3,000 a year: a roller that carries a tracked mower on the inside of its rubber track.

Measure from the middle of its axis. The track's inner face is 55 mm below. Two rows of guide horns stand on it, with 40 mm between them; each horn is 12 mm thick and 20 mm high. The roller runs between the rows.

It turns on two sealed bearings, 20 x 47 x 14 mm, whose outer sides are 64 mm apart. Their inner rings slide on the axle, so the outer rings must sit tight. The track frame's plates stand 76 mm apart.

On a rock, one roller can carry half the machine, 1.9 kN. It runs in grit, mud and wet grass at up to 5 km/h.

The tread must be 110 mm across and fit between the horns; at 36 mm wide it has 2 mm of play on each side. The bearings stand farther apart than that, so the hub has to pass over the horns' tips, which reach to 35 mm from the axis. A hub 61 mm across at its ends leaves about 3.7 mm there and a 7 mm wall round the bearings.

Turned from solid bar, a blank of 4.8 kg would become a wheel of about 1.9 kg. At this number I cast it in sand, in iron, which wears well in grit. A 9 mm web joins hub and rim in the middle, so the mould parts there. The sides have 4 degrees of draft and the web's roots 4 mm radii.

Tread and faces are turned. The seats are bored to 46.98 mm for a light press fit and are 14 mm deep, each with a 3 mm shoulder behind the bearing.

The part in CadQuery (millimetres):

```python
"""Road roller."""

import math
import cadquery as cq

ROLLER_D = 110
TREAD_W = 36
HUB_W = 64
BEARINGS = {"Roller": (20, 47, 14), "Idler": (25, 52, 15), "Carrier": (15, 32, 9)}  # 6204, 6205, 6002
IRON_GRIP = 0.02


def half_section(*points):
    """Half the section of a turned piece, as (radius, z), to revolve about Z."""
    return cq.Workplane("XZ").polyline(points).close()


HUB_WALL, SEAT_STEP, RIM_T, WEB_T, WHEEL_DRAFT = 7, 3, 8, 9, 4


def cast_wheel(kind, diameter):
    """A cast wheel without its bore."""
    hub, tread, slope = BEARINGS[kind][1] / 2 + HUB_WALL, diameter / 2, math.tan(math.radians(WHEEL_DRAFT))
    half, rim, web = HUB_W / 2, TREAD_W / 2, WEB_T / 2
    roots = [(hub + (half - web) * slope, web), (tread - RIM_T - (rim - web) * slope, web)]
    upper = [(0, half), (hub, half), *roots, (tread - RIM_T, rim), (tread, rim)]
    return (
        half_section(*upper, *[(r, -z) for r, z in reversed(upper)])
        .revolve(360, (0, 0, 0), (0, 1, 0))
        .edges("%CIRCLE")
        .filter(lambda edge: abs(edge.Center().z) < web + 1)
        .fillet(4)
    )


kind = "Roller"
diameter = ROLLER_D

_, outside, width = BEARINGS[kind]
seat, half = (outside - IRON_GRIP) / 2, HUB_W / 2
bore = [(0, half), (seat + 0.8, half), (seat, half - 0.8), (seat, half - width), (seat - SEAT_STEP, half - width)]
body = (
    cast_wheel(kind, diameter)
    .edges("%CIRCLE")
    .filter(lambda edge: edge.radius() > diameter / 2 - 1)
    .chamfer(1)
    .cut(half_section(*bore, *[(r, -z) for r, z in reversed(bore)]).revolve(360, (0, 0, 0), (0, 1, 0)))
)

result = body
```
